Under a drone's battery deck, two of these take the weight of a 7 kg camera from the belly up to the deck ring, one ahead of the centre and one behind, 240 a year. From the craft's centre on the inside of the belly, each serves two camera dampers 54 mm along and 52 to either side, and two posts of the avionics plate 54 along and 24 to either side; that plate ends at 59 along, the deck ring's metal lies from 60 to 83 along with its underside 43.8 up, and the belly is flat only to 65 on either side. A 3 g landing pulls each damper with about 51 N, and several leads must pass from front to rear near the floor.

The load arrives inboard of the avionics plate's edge and has to leave outboard of it. A Z-shaped rib does this: its web stands at 62 mm, the foot turns inward to take the dampers' screws, and the top flange turns outward under the deck ring.

It is folded from 1.5 mm 5052 with two bends. The foot is 124 mm long, which keeps it on the flat of the belly. Above, the rib widens to 164 mm and takes four rivets along the deck ring.

Three windows, 26 mm high, let the leads through, with bars 6 mm wide between them. In the foot, 5.4 mm holes hold clinch nuts for the dampers' screws, and 4.5 mm holes pass those of the posts. The dampers pull 8.75 mm from the web's middle. If 18 mm of the foot's length carries each, that makes 67 MPa.

The part in build123d (millimetres):

```python
"""Floor rib.

x = 0 is the web's inner face, 62 from the craft's centre, with +x away from it; z = 0 is the inside of the belly.
BELLY, DECK_RING_H and FLOOR_H are heights from the plane of the rotor arms' axes, 123.8 above z = 0.
"""

import math
from build123d import *

WALL = 1.2
BELLY = -125  # flat of the belly
SHEET, BEND_R = 1.5, 1.5
FLANGE = 16
RIVET_OUT = 9.5
DECK_RING_H = -80
RIB_X, RIB_TOP_Y, RIB_FOOT_Y, RIB_RIVET_Y = 62, 82, 62, (20, 68)
FLOOR_X = 54
POST_Y = 24
DAMPER_Y = 52
CLEAR_M4 = 4.5
CLINCH_M4 = 5.4
RIVET_HOLE = 3.3
FLOOR_H = BELLY + WALL
ON = (Align.CENTER, Align.CENTER, Align.MIN)


def bends(points, closed=False):
    """For each corner (point, radius): where its arc begins, its middle and its end, and the headings in and out."""
    out = []
    for k in range(len(points)) if closed else range(1, len(points) - 1):
        (a, _), (p, r), (b, _) = points[k - 1], points[k], points[(k + 1) % len(points)]
        u, v = (p - a).normalized(), (b - p).normalized()
        half = math.radians(u.get_angle(v)) / 2
        middle = p + (v - u).normalized() * (r / math.cos(half) - r) if r else p
        out.append((p - u * r * math.tan(half), middle, p + v * r * math.tan(half), u, v))
    return out


def outline(points):
    """A polygon of (x, y) or (x, y, corner radius), anticlockwise whichever way it is given."""
    if sum(a[0] * b[1] - a[1] * b[0] for a, b in zip(points, points[1:] + points[:1])) < 0:
        points = points[::-1]
    arcs, edges = bends([(Vector(p[0], p[1]), p[2] if len(p) > 2 else 0) for p in points], True), []
    for (start, middle, end, _, _), following in zip(arcs, arcs[1:] + arcs[:1]):
        if (end - start).length > 1e-6:
            edges.append(Edge.make_three_point_arc(start, middle, end))
        if (following[0] - end).length > 1e-6:
            edges.append(Edge.make_line(end, following[0]))
    return Face(Wire(edges))


def z_section(height):
    """A web on x = 0 to SHEET, with its foot toward -x and its top flange toward +x."""
    big = BEND_R + SHEET
    return Plane.XZ * outline([(-FLANGE, 0), (SHEET, 0, big), (SHEET, height - SHEET, BEND_R), (SHEET + FLANGE, height - SHEET), (SHEET + FLANGE, height), (0, height, big), (0, SHEET, BEND_R), (-FLANGE, SHEET)])


RIB_WINDOW_R = 6
RIB_H = DECK_RING_H - FLOOR_H
RIB_WINDOWS = [(y, RIB_H / 2 + 1, w, 26) for y, w in ((-44, 32), (0, 44), (44, 32))]
RIB_SIDE = [(RIB_FOOT_Y, 0), (RIB_FOOT_Y, 5), (RIB_TOP_Y, RIB_H - 9), (RIB_TOP_Y, RIB_H)]
RIB_HOLES = [(x, way * y, d) for way in (1, -1) for x, y, d in [*[(SHEET + RIVET_OUT, y, RIVET_HOLE) for y in RIB_RIVET_Y], (FLOOR_X - RIB_X, POST_Y, CLEAR_M4), (FLOOR_X - RIB_X, DAMPER_Y, CLINCH_M4)]]

with BuildPart() as rib:
    extrude(z_section(RIB_H), amount=RIB_TOP_Y, both=True)
    with BuildSketch(Plane.YZ):
        add(outline(RIB_SIDE + [(-y, z) for y, z in RIB_SIDE[::-1]]))
        for y, z, w, h in RIB_WINDOWS:
            with Locations((y, z)):
                RectangleRounded(w, h, RIB_WINDOW_R, mode=Mode.SUBTRACT)
    extrude(amount=2 * FLANGE, both=True, mode=Mode.INTERSECT)
    for x, y, d in RIB_HOLES:
        with Locations((x, y)):
            Cylinder(d / 2, RIB_H, align=ON, mode=Mode.SUBTRACT)

result = rib.part
```
